- Lowest piece of a levelling foot: it stands on the workshop floor and carries a rubber pad.
- The pad is 138 mm across and is glued on top, centred. A steel bell 144 mm across sits on the pad.
- The machine weighs 2.2 t on four feet. While it is being levelled it can rest on two, so one foot takes 11 kN.
- Floors are concrete, mopped now and then, with hollows up to 60 mm across that the foot must bridge.
- 1,200 a year.

The floor is the uncertain neighbour here, so the sole is sized for the hollow. Under the pad the pressure is 11,000 N / 14,957 mm² = 0.735 MPa. A strip bridging 60 mm then sees 0.735 x 60²/8 = 331 N mm per mm of width.

In 6 mm plate that is 55 MPa. In 3 mm plate it would be 221 MPa, almost the 235 MPa yield of S235, with no room for a jolt. So it is 6 mm thick.

It is a plain disc 144 mm across, flush with the bell and 3 mm wider than the pad all round, so the rubber's edge doesn't scrape on the floor. A disc needs no tool: it is cut by laser from plate. It is phosphated, which gives the glue a good key. Phosphate alone is porous and hardly slows rust from mopping, so the steel that is still bare once the pad is glued on gets a coat of air-drying paint.

CAD program (CadQuery, mm):

```python
"""Foot sole."""

import cadquery as cq

FOOT_DISC = 144
FOOT_SOLE = 6

result = cq.Workplane("XY").circle(FOOT_DISC / 2).extrude(FOOT_SOLE)
```
